Our drone lands on a tubular skid, and a shock absorber takes the blow. Your part stands on the skid and links it to the absorber's rod.

Take the pin in the rod's forked head as the datum. The pin is 10 mm in diameter and lies crosswise. The fork's gap is 10.6 mm wide and closes 13 mm above the pin. The head is 30 mm across and ends 10 mm below the pin. The skid is a 28 x 3 mm tube of 42CrMo4 running fore and aft beneath; its height under the pin is yours to set. After your part is on, the skid is quenched and tempered to 40 HRC, and it may warp by a millimetre or so.

The skid turns about a pivot 585 mm ahead of the pin and 44 mm above it, and swings up 8.7 degrees while the rod moves straight up. The push is 13.5 kN. Mud and rain are normal. 200 a year.

The skid moves on an arc and the rod on a straight line. At mid-stroke the arc carries the skid about 1.7 mm rearward, so a round hole would bend the rod. I use a slot that lets the pin travel 4 mm, from 1 mm behind its rest position to 3 mm ahead; the rest of the travel takes up warp from the quench.

The eye is 10 mm thick, which leaves 0.6 mm in the fork. The pin bears on the slot's flat floor along a line, with 1,350 N on each millimetre, so the contact pressure peaks at 0.591 x sqrt(1,350 x 210,000 / 10) = 3,150 MPa. S355 yields at 355 MPa and stays soft through the heat treatment, so the pin would dent the floor and plough it as it slides. So I make the eye of 42CrMo4, like the skid. That hardens with the skid to 40 HRC and then yields at about 1,100 MPa. Under a line contact it starts to give at a peak of about 1.8 x 1,100 = 2,000 MPa, so the pin still marks the floor at full push. The mark is shallow: the contact is 4 x 1,350 / (3.14 x 3,150) = 0.55 mm wide, and a 10 mm pin bedded that wide sinks 0.55 x 0.55 / (8 x 5) = 0.008 mm, so about 0.01 mm. The pin must be as hard, or it flattens instead. The alloy steel cracks beside a cold weld, so eye and tube are preheated to about 250 °C and cooled slowly after welding.

The outside is a 22 mm wide slot shape, with 5.9 mm of steel round the 10.2 mm opening and 2 mm clear under the fork's root. Its foot is 26 mm long and puts the tube's top 13 mm below the pin. At 8.7 degrees the tube then still clears the rod's head by nearly 1 mm. It is a flat profile, laser-cut from plate, chamfered along the foot, welded on and painted.

The weld along the foot must not stand out from the eye's sides. At full swing the fork's cheeks come down to about 1 mm from the foot's rear end, and a 3 mm fillet would foul them by about 2 mm. So the foot's two long edges have a 3 mm chamfer, which the weld fills and which is dressed flush with the eye's sides before the quench. The two welds alone would carry the push at 13,500 / (2 x 26 x 3) = 87 MPa.

CAD program (build123d, mm):

```python
"""Skid eye, of 42CrMo4. Welded on top of the skid; drawn about the axis of the rod's pin at rest, with X forward, Y up and the thickness along Z."""

from build123d import *

CUT = Mode.SUBTRACT
PLAY = 0.2
STRUT_PIN = (10, 28)
SKID_EYE, EYE_HEIGHT, EYE_SLOT = (22, 10), 13, (-1, 3)  # diameter and thickness; over the tube; the pin's way, for the skid's arc and its warp in the quench
EYE_BEVEL = 3  # along the foot, for a weld dressed flush, clear of the fork's cheeks


def slab(sketch, start, end, plane=Plane.XY, mode=Mode.ADD):
    extrude(plane.offset(start) * sketch, end - start, dir=plane.z_dir, mode=mode)


def patch(xs, ys, radius=0, mode=Mode.ADD):
    size = abs(xs[1] - xs[0]), abs(ys[1] - ys[0])
    with Locations((sum(xs) / 2, sum(ys) / 2)):
        RectangleRounded(*size, radius, mode=mode) if radius else Rectangle(*size, mode=mode)


def plate(sketch, thickness):
    with BuildPart() as part:
        slab(sketch, 0, thickness)
    return part.part


(d, thickness), (rear, fore) = SKID_EYE, EYE_SLOT
with BuildSketch() as eye:
    patch((rear - d / 2, fore + d / 2), (-EYE_HEIGHT, 0))
    with Locations(((rear + fore) / 2, 0)):
        SlotCenterToCenter(fore - rear, d)
        SlotCenterToCenter(fore - rear, STRUT_PIN[0] + PLAY, mode=CUT)

with BuildPart() as body:
    add(plate(eye.sketch, thickness))
    chamfer(body.edges().filter_by(Axis.X).group_by(Axis.Y)[0], EYE_BEVEL)

result = body.part
```
